Please design the beam for one section of a robot's floor track. Three sections in line make a track, so we need 600 a year.

Take one end of the beam as datum. Flat end flanges butt against both ends, with their inner faces 1,940 mm apart. Their joining screws stand 120 mm either side of the centreline, and the 18 mm screw heads must stay reachable from the beam's side. Three feet, each 150 mm wide, support it from below at 100, 970 and 1,840 mm. A 280 mm wide plate with the rails lies on top, its underside 300 mm above the feet.

The carriage and robot weigh up to 410 kg. The arm can reach out sideways and load the beam with a peak overturning moment of 2,200 N·m anywhere along it. At 2 m reach, the beam's twist should move the arm's tip by no more than 0.2 mm.

Weight hardly matters here: 4 kN on an 870 mm span bends any section of this height by hundredths of a millimetre at most. The overturning moment decides, so the section has to be closed.

I take rectangular hollow section, 200 × 300 × 8 mm, in S235, which welds readily to feet, flanges and plate. Its torsion constant is about 1.04 × 10⁸ mm⁴. With the moment midway between two feet, each side carries 1,100 N·m over 435 mm: 1,100 × 0.435 / (80 × 10⁹ × 1.04 × 10⁻⁴) = 6 × 10⁻⁵ rad. That is 0.12 mm at 2 m. The same wall slit open would twist some 600 times as much.

The 300 mm side stands upright and fills the height between feet and plate. The 200 mm width leaves 11 mm beside the flange screws' heads. The only operation is a square saw cut at each end, 1,940 mm apart. No holes are needed.

The model, in build123d:

```python
"""Bed beam."""

from build123d import *

RIGHT = (0, 1, 0)
BACK = (1, 0, 0)


def on(x, y, z, way):
    """The plane through a point that looks one way. Its x is the model's x, or the model's y if it looks along x."""
    return Plane((x, y, z), x_dir=RIGHT if way[0] else BACK, z_dir=way)


BED_FROM, BED_TO = -800, 5100
BEAM_W = 200
BEAM_H = 300
BEAM_WALL = 8
BED_PLATES = ("Bed plate", "Middle bed plate", "Far bed plate")
SPLICE_T = 20
MODULE_PITCH = (BED_TO - BED_FROM + 2 * SPLICE_T) // len(BED_PLATES)
BEAM_L = MODULE_PITCH - 2 * SPLICE_T

with BuildPart() as beam:
    with BuildSketch(on(0, 0, 0, RIGHT)):
        RectangleRounded(BEAM_W, BEAM_H, 2 * BEAM_WALL)
        RectangleRounded(BEAM_W - 2 * BEAM_WALL, BEAM_H - 2 * BEAM_WALL, BEAM_WALL, mode=Mode.SUBTRACT)
    extrude(amount=BEAM_L)

result = beam.part
```
